A robot's inner frame ends in a horizontal top piece that carries a screen column, the clamp of a glass pane and the body's covers. Coordinates are in mm from the robot's axis, with y along the piece.

- Two 40 mm square tubes stand below, at y = ±185, and are welded on. So is the pane's jaw above, x = 33 to 39, y = −136 to 218.
- The column's foot is 88 wide, from y = −236 to −142, with M8 threads at (±14,−216) and (±14,−152). Its bolts come from below.
- Deck pillars with M6 threads: x = −32, y = −134, −88, 50, 206.
- Cover hooks, 5 × 3, drop in at x = ±44, y = ±128.
- Cable grommets, 32 holes: (−12,−112), (−12,100).
- The covers' skins pass at x = ±56.
- A 30 N push across, 878 above, acts on the pane at y = 168.

200 a year.

All the neighbours meet this piece from above or below, so a flat plate is enough. I laser-cut it from 8 mm mild steel, which welds well to the tubes, and coat it with the frame.

If the column alone takes the push, that makes 26 N m at its foot. Across a bolt pitch of 28 mm that is 470 N on each bolt. The bolts sit up to 13 mm beside the tube's wall, and a strip 28 mm wide and 8 mm thick then sees about 20 MPa. They stay outside the tube, where a key can reach them from below. The push also twists the column's foot, by 30 N × 352 mm = 11 N m, which puts only about 80 N sideways on each bolt.

The plate is 88 mm wide, like the column's foot, and 460 mm long. The hooks come down right at its edges. Instead of a wider plate I add four small ears, 20 × 24 mm, which end at x = 54, inside the covers. Their 6 × 8 mm slots guide a hook closely across, and leave it 5 mm of play along y.

CAD program (build123d, mm):

```python
"""Frame head."""

from build123d import *

WAY_D = 32
CLEAR = {3: 3.4, 4: 4.5, 5: 5.5, 6: 6.6, 8: 9}  # ISO 273 medium
HOOK_Y = 128
HOOK_SLOT = (6, 8)
HOOK_EAR = (20, 24)
HEAD_T = 8
HEAD_HALF = 44
HEAD_YS = (-236, 224)
HEAD_WAYS = [(-12, -112), (-12, 100)]
FOOT_BOLTS = [(x, y) for y in (-216, -152) for x in (-14, 14)]
PILLAR_X = -32
PILLAR_YS = (-134, -88, 50, 206)


def grid(width, length, about=(0, 0)):
    return [(about[0] + i * width / 2, about[1] + j * length / 2) for i in (1, -1) for j in (1, -1)]


HOOK_SLOTS = grid(2 * HEAD_HALF, 2 * HOOK_Y)

with BuildPart() as part:
    with BuildSketch():
        with Locations((0, sum(HEAD_YS) / 2)):
            RectangleRounded(2 * HEAD_HALF, HEAD_YS[1] - HEAD_YS[0], 4)
        with Locations(HOOK_SLOTS):
            RectangleRounded(*HOOK_EAR, 3)
            RectangleRounded(*HOOK_SLOT, 1, mode=Mode.SUBTRACT)
        for holes, size in ((HEAD_WAYS, WAY_D), (FOOT_BOLTS, CLEAR[8]), ([(PILLAR_X, y) for y in PILLAR_YS], CLEAR[6])):
            with Locations(holes):
                Circle(size / 2, mode=Mode.SUBTRACT)
    extrude(amount=HEAD_T)

result = part.part
```
